A fitter tensions a crawler's track with a spanner through an opening in the track frame. The opening needs a cover that keeps out mud and comes off quickly.

Datum: the opening's middle (x), the track's middle (y) and the floor (z), in mm.
- The frame is a folded 6 mm beam: outer face at y 74.5, top at z 264, inside bend radius 8.
- The opening runs over its top corner: x ±86, from z 179 up the wall, and across the top in to y 36. Its lower corners are cut at 45 degrees, 15.5 wide.
- Two welded lugs with M8 threads, 8 deep, at x ±70, z 214. They lie against the wall's inner face.
- The track passes 44 above the top; its edge is at y 100.
- Stones, mud and kicks. Used on left and right frames: 300 a year.

The cover continues the beam's own shape: 6 mm plate with the same 8 mm inside bend, so it lies flush with the beam. It carries no load from the frame, so S235 is enough. It is laser-cut, folded once and powder-coated.

It is 170 mm long, starts at z 180 and reaches in to y 37. That leaves a gap of 1 mm all round, which also holds at the lower corners, cut off by 15 mm. The gap keeps out stones and most mud, but not water.

Two M8 screws hold it, through 9 mm holes that allow for lugs welded slightly off. With the threads in the lugs, the fitter needs only one key from outside.

The part is symmetrical about its middle, so the same piece, turned round, fits both frames.

CAD program (build123d, mm):

```python
"""Hatch."""

from math import radians, tan
from build123d import *

CHANNEL_Y = 74.5
CHANNEL_T = 6
CHANNEL_BEND = 8
CHANNEL_Z = 264
BAY_Y = CHANNEL_Y - CHANNEL_T
HATCH_L = 170
HATCH_Z = 180
HATCH_Y = 37
HATCH_SCREW_X = 70
HATCH_SCREW_Z = 214


def outline(corners):
    """A polygon; a third number rounds that corner, a negative one chamfers it."""
    area = sum(a[0] * b[1] - b[0] * a[1] for a, b in zip(corners, [*corners[1:], corners[0]]))
    with BuildSketch() as sketch:
        Polygon(*[c[:2] for c in (corners if area > 0 else corners[::-1])], align=None)
        for u, v, *size in corners:
            if size:
                corner = sketch.vertices().sort_by_distance((u, v, 0))[0]
                fillet(corner, size[0]) if size[0] > 0 else chamfer(corner, -size[0])
    return sketch.sketch


def lathe_section(corners):
    """Half of a round piece about z: diameter, z and perhaps a chamfer (a negative one is a radius)."""
    return Plane.XZ * outline([(d / 2, z, *[-s for s in size]) for d, z, *size in corners])


def bent_strip(path, t, radius):
    """The section of a folded sheet; its thickness lies to the left of the path."""
    points = [Vector(p) for p in path]
    ways = [(b - a).normalized() for a, b in zip(points, points[1:])]
    near, far = [], []
    for p, before, after in zip(points, [ways[0], *ways], [*ways, ways[-1]]):
        q = p + (before + after).rotate(Axis.Z, 90) * (t / (1 + before.dot(after)))
        turn = before.cross(after).Z
        sizes = ([], []) if abs(turn) < 1e-6 else ([radius + t], [radius]) if turn > 0 else ([radius], [radius + t])
        near.append((p.X, p.Y, *sizes[0]))
        far.append((q.X, q.Y, *sizes[1]))
    return outline(near + far[::-1])


def drill(plane, places, d, depth, core=None):
    """Holes from a plane against its normal; a tapped blind hole goes on at its core size and ends in the drill's point."""
    section = [(0, 0), (d, 0), (d, -depth), (0, -depth)]
    if core:
        end = depth + round(3 * (d - core)) + (0 if d > core else 1)
        section[3:] = [*([(core, -depth)] if d > core else []), (core, -end), (0, -end - core / 2 / tan(radians(59)))]
    hole = Solid.revolve(lathe_section(section).face(), 360, Axis.Z)
    add([plane.location * Pos(*p) * hole for p in places], mode=Mode.SUBTRACT)


with BuildPart() as hatch:
    extrude(Plane.YZ * bent_strip([(CHANNEL_Y, HATCH_Z), (CHANNEL_Y, CHANNEL_Z), (HATCH_Y, CHANNEL_Z)], CHANNEL_T, CHANNEL_BEND), amount=HATCH_L / 2, both=True)
    chamfer(hatch.edges().filter_by(Axis.Y).group_by(Axis.Z)[0], 15)
    drill(Plane.XZ.offset(-BAY_Y), [(-HATCH_SCREW_X, HATCH_SCREW_Z), (HATCH_SCREW_X, HATCH_SCREW_Z)], 9, CHANNEL_T)

result = hatch.part
```
